A palletizing robot holds cartons with four suction cups that stand to one side of its wrist. This part carries them.

All positions are from the tool flange's axis:
- Flange to ISO 9409-1-50-4-M6: pilot 63 h8, four M6 threads 9 deep on a 50 circle, and a 6 mm pin on the same circle, midway between two threads on the side away from the cups, that stands out 6 mm and may fit loosely. The pin must not fall out in use.
- Cups: four M14 × 1 bulkhead unions on a rectangle of 85 × 80 mm, its centre 243 mm from the axis, the 85 side along that line.
- Load: 8 kg, the arm's 10 kg less the gripper. The cups may sag by 0.3 mm at most.
- Mass: no more than 1.6 kg, since it comes off the payload.
- The underside must stay free of screw heads at the flange.
- It moves among people.

1,500 a year are needed.

A flat plate does the job: 6061-T6, laser cut, milled and anodised.

The flange sets the thickness. A 4 mm recess takes the pilot, and 6.2 mm counterbores hide the M6 heads. In 15 mm that leaves 4.8 under the heads, and M6 × 12 screws reach 7.2 mm into the flange.

Stiffness follows. From the recess's edge the load hangs 211 mm out: 78.5 × 211³ / (3 × 69,000 × 25,000) = 0.14 mm at the middle of the cups. The slope there is 78.5 × 211² / (2 × 69,000 × 25,000) = 0.001, so the far pair, 42.5 mm further out, sags by 0.19 mm. That leaves 0.11 mm of the limit for give at the thinner recess and the screws. Stress there is near 10 MPa, even taking the recess's 11 mm.

The outline starts as a 42 mm radius round the flange, widens to 110 over 155 mm, and ends 330 mm out. It weighs about 1.4 kg.

The pin's hole is blind, 6.2 mm wide and 7 deep below the recess, so a loose pin stays trapped. The unions pass through 14.5 mm holes. The outline has a 1 mm chamfer on both faces, and the far corners are rounded to 8 mm.

The part in OpenSCAD (millimetres):

```openscad
// Gripper plate.

$fn = 96;

CLEARANCE = 6.6;  // M6
LEAD_IN = 0.5;
TOOL_CIRCLE = 50;
TOOL_PILOT = 63;
GRIP_T = 15;
GRIP_WIDTH = 110;
GRIP_REACH = 330;
GRIP_HEAD = 175;
GRIP_HUB = 42;
GRIP_RECESS = 4;
GRIP_COUNTERBORE = [11, 6.2];  // diameter, depth
GRIP_PIN_HOLE = 6.2;
STEM_HOLE = 14.5;
GRIP_PIN_DEPTH = 7;  // under the recess: the hole is blind, so the pin can't drop out of the flange
GRIP_EDGE = 1;  // chamfer: the plate moves among people
GRIP_CORNER = 8;
CUP_OFFSET = 243;
CUP_PITCH = [85, 80];
eps = 0.01;

CUPS = [for (b = [-1, 1], a = [-1, 1]) [-CUP_OFFSET + a * CUP_PITCH[0] / 2, b * CUP_PITCH[1] / 2]];

// Head and neck; the neck runs on a little way into the round hub.
module gripper_outline() {
    half = GRIP_WIDTH / 2;
    neck = GRIP_HEAD - GRIP_REACH;
    overlap = 3.5;
    root = GRIP_HUB + overlap * (half - GRIP_HUB) / neck;
    hull() {
        for (y = [-1, 1])
            translate([-GRIP_REACH + GRIP_CORNER, y * (half - GRIP_CORNER)])
                circle(GRIP_CORNER);
        polygon([[overlap, root], [neck, half], [neck, -half], [overlap, -root]]);
    }
}

// Extrudes a convex outline, with both rims chamfered.
module chamfered_plate() {
    hull() {
        linear_extrude(GRIP_T)
            offset(delta = -GRIP_EDGE) children();
        translate([0, 0, GRIP_EDGE])
            linear_extrude(GRIP_T - 2 * GRIP_EDGE) children();
    }
}

module tool_recess() {
    r = TOOL_PILOT / 2;
    rotate_extrude($fn = 192)
        polygon([
            [0, eps], [r + LEAD_IN + eps, eps], [r, -LEAD_IN],
            [r, -GRIP_RECESS], [0, -GRIP_RECESS]
        ]);
}

module pin_hole() {
    pin = GRIP_PIN_HOLE / 2;
    rotate_extrude()
        polygon([
            [0, eps], [pin, eps], [pin, -GRIP_PIN_DEPTH],
            [0, -GRIP_PIN_DEPTH - 0.6 * pin]
        ]);
}

difference() {
    union() {
        chamfered_plate() gripper_outline();
        chamfered_plate() circle(GRIP_HUB, $fn = 192);
    }

    translate([0, 0, GRIP_T]) tool_recess();
    translate([TOOL_CIRCLE / 2, 0, GRIP_T - GRIP_RECESS]) pin_hole();

    // Flange screws, with their heads in the underside
    for (a = [45 : 90 : 315])
        rotate([0, 0, a]) translate([TOOL_CIRCLE / 2, 0, -eps]) {
            cylinder(d = CLEARANCE, h = GRIP_T + 2 * eps);
            cylinder(d = GRIP_COUNTERBORE[0], h = GRIP_COUNTERBORE[1] + eps);
        }

    // Suction cup stems
    for (p = CUPS)
        translate([p[0], p[1], -eps])
            cylinder(d = STEM_HOLE, h = GRIP_T + 2 * eps);
}
```
